- Floor of a bench chromatography instrument, 328 mm wide and 393 deep. It carries up to 50 kg; solvent may drip on it.
- Datum: right front corner, on the bench. Positions are (x, y), left negative.
- Six M6 feet, tops at z 15: (-295, 38), (-36, 38), (-295, 358), (-24, 358), (-117.5, 31), (-117.5, 373).
- M4 screws from below: trim (-280/-190, 13), front column (-119/-15.5, 13), port block (-18, 54/70), mixer (-45, 123/147), pump (-72/-28, 183/280), tray runners (-317/-139, 56/356).
- M4 from above: tower wall (-113, 50/170/355).
- M4 at z 26: side panel, y 44/91/236/378; rear panel, x -115/-75/-35; earth stud, x -95 at the rear. A screw head 5.5 mm across needs room at the right, y 308.
- The trim's lip fills y 0 to 3, and its end cap x -6 to 0, y 0 to 24. Above the plate, the front column's lip reaches back to y 34 at the right edge, and the side panel's rear flange reaches in to x -20. The left runner reaches x -330.
- A sliding tray must stop at y 390.
- 800 a year.

One folded sheet can carry the units and offer upright faces to the panels. I take 1.5 mm DC01, laser cut, bent and powder coated, but left bare under the tray runners and round the earth stud, so that static can drain.

The right and rear edges turn up to z 32.5, which leaves room for M4 clinch nuts at z 26. The rear flange's inner face lies at y 390, so it is also the tray's stop. The left edge turns down by 9 mm instead: a flange upward would run into the runner, which reaches past the edge. It still clears the bench by 6 mm.

The plate starts at y 4, 1 mm behind the trim's lip. Screws from below pass through 4.5 mm holes. The ten screws that come from above or from the sides get clinch nuts in 5.4 mm holes, because 1.5 mm of sheet is too thin for an M4 thread. The feet's studs sit in pressed nuts, in 8.7 mm holes. A 7 mm hole in the right flange clears the screw head.

The model, in build123d:

```python
"""Base."""

from build123d import *

X, Y, Z = Vector(1, 0, 0), Vector(0, 1, 0), Vector(0, 0, 1)
CUT = Mode.SUBTRACT
T = 1.5  # sheet thickness and inside bend radius
BEND = 2 * T
DEPTH, BASE_W, TOWER_W, HEAD_W, FRONT_D = 393, 328, 125, 342, 28
BASE_Z = 15
DECK_Z = 385
ROOF_Z = 468
FLOOR_Z, BACK_Y, WALL_X = BASE_Z + T, DEPTH - T, -TOWER_W + T
FRONT_RIBS, BRACE_X = (WALL_X + 4.5, -15.5), -12.5  # screw ribs of the tower front; where brace and side panel meet
PAN_T = 2
PAN_Z = FLOOR_Z + PAN_T
M4_CLEAR = 4.5
CLINCH_HOLE = 5.4
FOOT_HOLE = 8.7
GROOVE_D = 5
GROOVE_PITCH = 28
GROOVES = [319 + GROOVE_PITCH * i for i in range(5)]
SCREEN_W = 350
SCREEN_D = 27
SCREEN_TILT = 21
SCREEN = Location((1 - SCREEN_W / 2, -42, 293), (90 - SCREEN_TILT, 0, 0))
TRAY_X = -228
TRAY_W = 198
TRAY_H = 43
RUNNER_T = 6
TRAY = Pos(TRAY_X, 0, FLOOR_Z + RUNNER_T)
RUNNER_SCREWS = (-150, 150)
RUNNERS = [Location((TRAY_X + s * (TRAY_W / 2 - 10), 206, FLOOR_Z), (0, 0, 90 - 90 * s)) for s in (1, -1)]
RACK_X = -211
RACK_Y = 78
RACK_PITCH = 111
WELL_PITCH = 19.5
WELLS = (7, 5)
RACK_TAG_Z = 106
LINER_T = 2
RACKS = [Pos(RACK_X, RACK_Y + RACK_PITCH * i, FLOOR_Z + RUNNER_T + T + LINER_T) for i in range(3)]
OVERTRAVEL = 3
X_TRAVEL, Y_TRAVEL = (WELLS[0] - 1) * WELL_PITCH + 2 * OVERTRAVEL, 2 * RACK_PITCH + (WELLS[1] - 1) * WELL_PITCH + 2 * OVERTRAVEL
GUIDE_H = 13
BEAM_Z = 333.5
BEAM_W = 40
BEAM_T = 3
NOZZLE_AT = (4, -20, -48)
CARRIAGE_H = 27
BEAM_Y = RACK_Y - 2 * WELL_PITCH - OVERTRAVEL + Y_TRAVEL - NOZZLE_AT[1]
CARRIAGE = Pos(RACK_X + X_TRAVEL / 2 - NOZZLE_AT[0], BEAM_Y, BEAM_Z - GUIDE_H - CARRIAGE_H / 2)
Y_SCREW_X = -178
Y_MOTOR_Y = 359
PUMP_X = -50
HUB_W = 85
HUB = Plane((0, 359, 368), x_dir=Y, z_dir=X).location


def spots(way, *points):
    """Places on a face that looks along way."""
    return [Plane(p, z_dir=way).location for p in points]


def seat(point, way, across):
    return Plane(point, x_dir=across, z_dir=way).location


def grid(w, h, z=0):
    return [Pos(x, y, z) for x in sorted({-w / 2, w / 2}) for y in sorted({-h / 2, h / 2})]


def on(place, places):
    return [place * p for p in places]


def behind(places, grip=T):
    """The same places on the far side of a wall."""
    return [p * Location((0, 0, -grip), (180, 0, 0)) for p in places]


X_RAIL, X_BLOCK = (seat((CARRIAGE.position.X - s, BEAM_Y, BEAM_Z), -Z, X) for s in (X_TRAVEL / 2, 0))
Y_RAIL, Y_BLOCK = (seat((-TOWER_W, BEAM_Y - s, 358), -X, Y) for s in (Y_TRAVEL / 2, 0))
SUPPLY, MIXER = Pos(-265, 230, DECK_Z + T), Pos(-45, 135, PAN_Z)
DETECTOR, AIR_PUMP, RELIEF = (seat((WALL_X, y, z), X, Y) for y, z in ((315, 200), (110, 200), (120, 95)))
READER = seat((-TOWER_W, RACKS[1].position.Y, RACKS[1].position.Z + RACK_TAG_Z), -X, Y)
HOMES = [seat((X_BLOCK.position.X - 8, BEAM_Y + BEAM_W / 2 + BEAM_T, BEAM_Z - 12), -Y, X), seat((Y_SCREW_X - 43, BEAM_Y + 15, BEAM_Z + BEAM_T + 9), -Z, X)]
LINE_GUIDE = Pos(0, 308, 26)
EARTHS = {"Deck": spots(Z, (-290, 355, DECK_Z), (-315, 355, DECK_Z)), "Hood": spots(-Z, (-305, 350, ROOF_Z)), "Rear panel": spots(-Y, (-310, DEPTH, 425)),
          "Base": spots(-Y, (-95, BACK_Y, 26))}
SUPPLY_HOLES = grid(50, 150)
UNIT_HOLES = {"mixer": grid(0, 24), "detector": grid(90, 70), "air pump": grid(40, 0), "relief": grid(36, 0),
              "reader": grid(260, 0), "x rail": grid(125, 0), "y rail": [Pos(x, 0) for x in (-150, 0, 150)], "x home": grid(12, 0), "y home": grid(12, 0)}
M4X8 = {
    "side top": spots(X, (BRACE_X + T, 42, 299)),
    "brace": spots(Y, *[(x, FRONT_D + T, z) for x in FRONT_RIBS for z in (200, 258)]),
    "brace top": spots(Z, *[(x, 62, DECK_Z + T) for x in (-92, -26)]),
    "rail low": spots(X, *[(-GROOVE_D, y, GROOVES[0]) for y in (35, 380)]),
    "rail top": spots(X, *[(-GROOVE_D, y, 458) for y in (95, 380)]),
    "wall foot": spots(Z, *[(-113, y, FLOOR_Z + T) for y in (50, 170, 355)]),
    "wall top": spots(Z, *[(-113, y, DECK_Z + T) for y in (90, 220, 370)]),
    "back base": spots(Y, *[(x, DEPTH, 26) for x in (-115, -75, -35)]),
    "back side": spots(Y, *[(-12, DEPTH, z) for z in (100, 260)]),
    "back wall": spots(Y, *[(-113, DEPTH, z) for z in (100, 320)]),
    "back deck": spots(Y, *[(x, DEPTH, 375) for x in (-320, -30)]),
    "back hood": spots(Y, *[(x, DEPTH, 457) for x in (-320, -30)]),
    "hood": spots(-X, *[(-HEAD_W, y, 397) for y in (70, 365)]),
    "bracket": spots(Z, *[(Y_SCREW_X + x, Y_MOTOR_Y - 13, DECK_Z + T) for x in (-26, 26)]),
    "hub": on(HUB, spots(X, (HUB_W / 2 - 0.1, -63, 12))),
    "front": spots(-X, *[(-TOWER_W, 17, z) for z in (175, 270)]),
    **{key: behind(on(place, UNIT_HOLES[key]), {"x rail": BEAM_T, "x home": BEAM_T, "mixer": T + PAN_T}.get(key, T))
       for key, place in zip(UNIT_HOLES, (MIXER, DETECTOR, AIR_PUMP, RELIEF, READER, X_RAIL, Y_RAIL, *HOMES))},
}
NUTTED = {"Base": {"side": 3, "wall foot": 3, "back base": 3}, "Tower wall": {"wall top": 3, "back wall": 3}, "Side panel": {"back side": 3},
          "Deck": {"rail low": 4, "back deck": 3, "hood": 3}, "Hood": {"rail top": 4, "back hood": 3}, "Motor bracket": {"bracket": 3},
          "Tower brace": {"side top": 3, "brace top": 3}, "Tray": {"grip": 4.1}, "Hub plate": {"hub": 4.05}}
M4X6 = {"trim": spots(-Z, *[(x, 13, BASE_Z) for x in (-280, -190)]), "side": spots(X, *[(0, y, 26) for y in (44, 91, 236, 378)]),
        "runners": behind([r * Pos(0, y) for r in RUNNERS for y in RUNNER_SCREWS]),
        "hub plate": spots(X, *[(T, HUB.position.Y, z) for z in (GROOVES[1], GROOVES[3])]),
        "supply": behind(on(SUPPLY, SUPPLY_HOLES)), "grip": on(TRAY, spots(Y, *[(x, T + 2.6, TRAY_H - 7) for x in (-40, 40)]))}
CLINCH = {sheet: [p for key, grip in keys.items() for p in behind((M4X8 | M4X6)[key], grip)] for sheet, keys in NUTTED.items()}
M4X12 = {"front": spots(-Z, *[(x, 13, BASE_Z) for x in FRONT_RIBS]),
         "pump": spots(-Z, *[(PUMP_X + x, y, BASE_Z) for x in (-22, 22) for y in (183, 280)]),
         "block": spots(-Z, *[(-18, y, BASE_Z) for y in (54, 70)]),
         "screen": behind(on(SCREEN * Pos(0, 171, -SCREEN_D), grid(200, 24)))}
GUIDE_SCREW = on(LINE_GUIDE, spots(-X, (-T, 0, 0)))
FEET = [Pos(x, y, BASE_Z) for x, y in ((-295, 38), (-36, 38), (-295, 358), (-24, 358), (WALL_X + 6, 31), (WALL_X + 6, 373))]  # the last two, under the tower wall


def rods(places, d, start, end, mode=Mode.ADD):
    with Locations(*[p * Pos(0, 0, (start + end) / 2) for p in places]):
        Cylinder(d / 2, abs(end - start), mode=mode)


def pierce(places, d):
    rods(places, d, -5, 5, CUT)


def prism(plane, points, start, end, mode=Mode.ADD):
    """An outline of (u, v) or (u, v, corner radius), extruded along the plane's normal."""
    extrude(plane.offset(start) * outline(points), end - start, dir=plane.z_dir, mode=mode)


def outline(points):
    with BuildSketch() as sketch:
        with BuildLine():
            Polyline([p[:2] for p in points], close=True)
        make_face()
        for u, v, r in (p for p in points if len(p) == 3):
            fillet(sketch.vertices().sort_by_distance((u, v, 0))[0], r)
    return sketch.sketch


def flange(a, b, out, up, leg, angle=90, t=T):
    """A bend and its leg on a sheet's edge from a to b, which lie on the inner face."""
    with BuildSketch(Plane(a, x_dir=out, z_dir=out.cross(up))) as section:
        with BuildLine():
            bend = JernArc((0, 0), (1, 0), t, angle)
            PolarLine(bend @ 1, leg, angle)
            offset(amount=t, side=Side.RIGHT)
        make_face()
    extrude(section.sketch, (Vector(b) - Vector(a)).length, dir=Vector(b) - Vector(a))


x0, x1, y1 = -BASE_W + BEND, -T - BEND, BACK_Y - BEND
with BuildPart() as part:
    prism(Plane.XY, [(x0, 4), (-7, 4), (-7, 26), (x1, 26), (x1, y1), (x0, y1)], BASE_Z, FLOOR_Z)
    flange((x1, 35, FLOOR_Z), (x1, y1 - 2, FLOOR_Z), X, Z, 14.5)
    flange((x0 + 2, y1, FLOOR_Z), (-24, y1, FLOOR_Z), Y, Z, 14.5)  # stops the tray
    flange((x0, 26, BASE_Z), (x0, y1 - 2, BASE_Z), -X, -Z, 7.5)
    pierce(CLINCH["Base"], CLINCH_HOLE)
    pierce(FEET, FOOT_HOLE)
    pierce(EARTHS["Base"], 4)
    pierce(GUIDE_SCREW, 7)
    pierce(M4X6["trim"] + M4X6["runners"] + M4X12["front"] + M4X12["pump"] + M4X12["block"] + M4X8["mixer"], M4_CLEAR)

result = part.part
```
